- Job: lower half of the clamp that holds a drone's motor on its arm, and base for a spray lance and an antenna.
- Datum: rotor axis (x = 0) and arm tube axis (z = 0); x outward.
- Arm: carbon tube, 50 mm outside, with a 5.2 mm hole below at x = −72 mm for an M5 locating screw.
- Upper half: flat underside at z = 0.5 mm, from x = −205 to 56 mm, 76 mm wide. M4 threads at x = −190, −134, −60 and 45 mm, y = ±32 mm.
- Lance bracket: flat, at z = −36 mm. Four M4 screws on a 26 mm radius, 20° each side of its centreline, which is skewed 20° left on two arms and right on the others.
- Antenna, on three of the four arms: M6 stud at x = 41 mm, same level. Its cable comes down through a 5 mm hole in the tube.
- Load: 490 N of thrust, and about 30 N m twisting round the tube.
- Outdoors, chemicals. 1,600 a year.

This is a thin shell with many bosses, needed in one form for every arm, so I die-cast it in A380. The shell is 2 mm thick, and ribs and bosses taper so that it leaves the die. It is painted, because bare A380 corrodes in wet chemicals, and faster where it touches the carbon tube.

The grip comes from the eight M4 screws. At 2 N m each pulls 2 / (0.2 × 0.004) = 2.5 kN, 20 kN in all. The 2 mm flange would bend under that, so a 5 mm yoke runs round the shell at each pair of screws, between bosses 15 mm deep. The cap stops 0.5 mm short of the tube's centreline, so 1 mm stays open between the halves and the force goes into the tube.

Six M4 threads, three to a side at 40° steps, take the four-screw bracket skewed either way, so one casting fits all arms.

The holes are cored with draft, then drilled, and the threaded ones are tapped after that. The M5 thread goes right through, so its screw enters the tube and stops the clamp from sliding or turning. The M6 thread goes right through too, for the antenna's cable.

CAD program (build123d, mm):

```python
"""Mount cap. The ribbed half shell under the tube, with bosses for the lance and the antenna."""

import math
from collections import namedtuple
from build123d import *

LANCE_SKEW = 20                 # a lance folds this far to the side of its arm, so that it passes the leg and the next lance
TUBE_D = 50
MOUNT_IN = -205
MOUNT_OUT = 56
MOUNT_W = 76
MOUNT_GAP = 0.5
MOUNT_SKIN = 2
MOUNT_STATIONS, CAP_BOSS_H = (-190, -134, -60, 45), 15              # a yoke in the cap at each pair of screws, which are tightened with 2 N m
MOUNT_SCREWS = [(x, y) for x in MOUNT_STATIONS for y in (-32, 32)]
CAP_BOTTOM, LOCATING_X, WHIP_X = -36, -72, 41
BRACKET_R = 26                                                      # the cap has six threads, which take the bracket skewed either way
BRACKET_SCREWS, CAP_TAPS = [[(s * BRACKET_R * math.cos(math.radians(a)), BRACKET_R * math.sin(math.radians(a))) for s in (-1, 1) for a in angles]
                            for angles in ((-LANCE_SKEW, LANCE_SKEW), (-2 * LANCE_SKEW, 0, 2 * LANCE_SKEW))]
UP = (0, 0, 1)
DOWN = (0, 0, -1)
RIGHT = (1, 0, 0)
PITCH = {3: 0.5, 4: 0.7, 5: 0.8, 6: 1, 8: 1.25}
CLEAR = {3: 3.4, 4: 4.5, 5: 5.5, 6: 6.6, 8: 9}


def outline(points, plane=Plane.XY):
    """A closed sketch; a third number rounds that corner."""
    if sum(a[0] * b[1] - a[1] * b[0] for a, b in zip(points, [*points[1:], points[0]])) < 0:
        points = points[::-1]
    corners, edges = [], []
    for before, point, after in zip([points[-1], *points], points, [*points[1:], points[0]]):
        at, radius = Vector(point[:2]), point[2] if len(point) > 2 else 0
        u, v = (Vector(before[:2]) - at).normalized(), (Vector(after[:2]) - at).normalized()
        half = math.radians(u.get_angle(v)) / 2
        reach = radius / math.tan(half)
        corners.append((at + u * reach, at + v * reach))
        if radius:
            edges.append(Edge.make_three_point_arc(at + u * reach, at + (u + v).normalized() * (radius / math.sin(half) - radius), at + v * reach))
    edges += [Edge.make_line(a[1], b[0]) for a, b in zip(corners, [*corners[1:], corners[0]]) if (a[1] - b[0]).length > 1e-6]
    face = Face(Wire(edges))
    return plane * (face if face.normal_at().Z > 0 else -face)


def oblong(x0, x1, y0, y1, radius=0, plane=Plane.XY):
    return outline([(x0, y0, radius), (x1, y0, radius), (x1, y1, radius), (x0, y1, radius)], plane)


def level(z):
    return Plane.XY.offset(z)


def rod(at, along, d, length):
    return Solid.make_cylinder(d / 2, length, Plane(at, z_dir=along))


def cone(at, along, d0, d1, length):
    return Solid.make_cone(d0 / 2, d1 / 2, length, Plane(at, z_dir=along))


def drafted(at, along, d, length, draft=1):
    """A boss or pin that narrows from d."""
    return cone(at, along, d, d - 2 * length * math.tan(math.radians(draft)), length)


Bore = namedtuple("Bore", "at along d depth kind through", defaults=("drill", True))


def tapped(at, along, d, depth, through=False):
    return Bore(at, along, d, depth, "tap", through)


def pilot_d(hole):
    """The drill that goes before a tap or a reamer."""
    return hole.d - PITCH[hole.d] if hole.kind == "tap" else round(hole.d - 0.25, 1) if hole.kind == "ream" else hole.d


def pilot_depth(hole):
    """How deep that drill goes at its full diameter."""
    return hole.depth + (3 * PITCH[hole.d] if hole.kind == "tap" else 2)


def drill(holes):
    """Cuts holes in the part that is being built."""
    add([rod(h.at, h.along, h.d, h.depth) for h in holes], mode=Mode.SUBTRACT)
    pilots = [rod(h.at, h.along, pilot_d(h), pilot_depth(h)) for h in holes if h.kind in ("tap", "ream") and not h.through]
    if pilots:
        add(pilots, mode=Mode.SUBTRACT)


CAP_BOSSES = [*[(x, y, 4) for x, y in CAP_TAPS], (LOCATING_X, 0, 5), (WHIP_X, 0, 6)]
CAP_RIBS, MOTOR_RIBS, CAP_SEAT = (MOUNT_IN + 4, -162, -100), (-14, 18), -MOUNT_GAP - CAP_BOSS_H
CAP_HOLES = [*[Bore((x, y, -MOUNT_GAP), DOWN, CLEAR[4], CAP_BOSS_H) for x, y in MOUNT_SCREWS],
             *[tapped((x, y, CAP_BOTTOM), UP, d, 12, not y) for x, y, d in CAP_BOSSES]]


def tube_room():
    return rod((MOUNT_IN - 20, 0, 0), RIGHT, TUBE_D, MOUNT_OUT - MOUNT_IN + 40)


holes = True

w, r = MOUNT_W / 2, TUBE_D / 2 + MOUNT_SKIN
with BuildPart() as cap:
    add(rod((MOUNT_IN + 4, 0, 0), RIGHT, 2 * r, MOUNT_OUT - MOUNT_IN - 8))
    for x, half in (*[(x, 1.2) for x in CAP_RIBS + MOTOR_RIBS], *[(x, 2.5) for x in MOUNT_STATIONS]):
        revolve(outline([(x - half - 1.4, r - 3), (x + half + 1.4, r - 3), (x + half, r + 5), (x - half, r + 5)]), Axis.X)
    split(bisect_by=level(-MOUNT_GAP), keep=Keep.BOTTOM)
    extrude(oblong(MOUNT_IN, MOUNT_OUT, -w, w, 8, level(-MOUNT_GAP)), -MOUNT_SKIN, taper=2)
    for x, y in MOUNT_SCREWS:
        inner, outer = math.copysign(20, y), y + math.copysign(5, y)
        extrude(outline([(x - 5, inner), (x - 5, outer, 4.5), (x + 5, outer, 4.5), (x + 5, inner)], level(-MOUNT_GAP)), -CAP_BOSS_H, taper=2)
    add([drafted((x, y, CAP_BOTTOM), UP, d + 4, 22 if y else 12, -1.5) for x, y, d in CAP_BOSSES])
    add([tube_room(), *[drafted((x, y, CAP_BOTTOM), UP, d - 1, 8, 2) for x, y, d in CAP_BOSSES],
         *[drafted((x, y, CAP_SEAT), UP, 4.2, CAP_BOSS_H) for x, y in MOUNT_SCREWS]], mode=Mode.SUBTRACT)
    if holes:
        drill(CAP_HOLES)

result = cap.part
```
